Two camera lenses and a lamp on a robotic mower's nose look out through one clear pane that keeps off rain, hose water and clippings and takes a thumb's push when it is wiped. It is bonded to the floor of a six-sided pocket 8.3 mm deep, whose floor has its corners, from the middle, at 39.4 mm to either side and 18.6 down, 52.4 to either side and 0.5 up, and 42.9 to either side and 18.6 up. In that floor are two recesses 23 mm across for the lenses, 33 mm to either side and 6.5 up, and a lamp slot 67 × 6 mm centred 14 mm down; the lens tips end 0.4 mm behind the floor, and 30,000 panes are needed each year.

Lenses only 0.4 mm behind the floor leave no room for a curved or ribbed back, so the pane is flat on both sides. It is moulded in clear polycarbonate, which takes a knock that would crack acrylic, in a polished cavity.

I make it 1.5 mm thick. The pocket's floor backs it everywhere but at the lens recesses and the lamp slot, and the widest free spot is only 23 mm, so a thumb bends it little. It follows the pocket with 0.15 mm of play at the floor, and its edge leans by 1.5° to leave the mould. The front face then lies 6.8 mm below the pocket's mouth, where a wall doesn't touch it. Bare polycarbonate scratches, so it must be wiped wet.

The model, in build123d:

```python
"""Camera window. x runs to the side and y up from the pocket's middle, z out of the pocket: its floor is at z = -7, its mouth at z = 1.3."""

import math
from build123d import *

DRAFT = 1.5
NOSE_X = 400
BEZEL = [(43, -25.5, 6), (60.5, 0, 6), (47, 25.5, 8)]
BEZEL_DEEP = 7
BEZEL_SLOPE = 6.5


def tan(degrees):
    return math.tan(math.radians(degrees))


def shifted(corners, off, closed=True):
    """Corners (x, y, radius), counter-clockwise, moved outward by off."""
    out, points = [], [Vector(c[0], c[1]) for c in corners]
    for k, (p, corner) in enumerate(zip(points, corners)):
        a, b = (p - points[k - 1]).normalized(), (points[(k + 1) % len(points)] - p).normalized()
        if not closed:
            a, b = (b if k == 0 else a), (a if k == len(points) - 1 else b)
        q = p + Vector(a.Y + b.Y, -a.X - b.X) * (off / (1 + a.dot(b)))
        out.append((q.X, q.Y, corner[2] and max(corner[2] + off * math.copysign(1, a.cross(b).Z), 0.3)))
    return out


def outline(corners, off=0):
    """A closed wire of lines and corner arcs."""
    corners = shifted(corners, off)
    points, turns = [Vector(x, y) for x, y, _ in corners], []
    for k, (p, (_, _, r)) in enumerate(zip(points, corners)):
        a, b = (points[k - 1] - p).normalized(), (points[(k + 1) % len(points)] - p).normalized()
        half = math.acos(a.dot(b)) / 2
        turns.append((p + a * (r / math.tan(half)), p + (a + b).normalized() * (r / math.sin(half) - r), p + b * (r / math.tan(half))) if r else (p,))
    edges = []
    for turn, following in zip(turns, turns[1:] + turns[:1]):
        edges += [Edge.make_three_point_arc(*turn)] if len(turn) > 1 else []
        edges.append(Edge.make_line(turn[-1], following[0]))
    return Wire(edges)


def stack(corners, *levels):
    """A solid through one outline at several levels (z, outward offset, and a rake about the nose if it has one)."""
    return Solid.make_loft([Pos(NOSE_X, 0, z) * Rot(0, -sum(rake), 0) * Pos(-NOSE_X, 0) * outline(corners, off) for z, off, *rake in levels], ruled=True)


def drafted(corners, z0, z1, off=0, draft=DRAFT):
    """The outline holds at z0, and narrows toward z1."""
    return stack(corners, (z0, off), (z1, off - abs(z1 - z0) * tan(draft)))


def hexagon(half):
    return [*half, *((-u, v, r) for u, v, r in reversed(half))]


with BuildPart() as window:
    add(drafted(hexagon(BEZEL), -BEZEL_DEEP, -BEZEL_DEEP + 1.5, -BEZEL_SLOPE - 0.55))

result = window.part
```
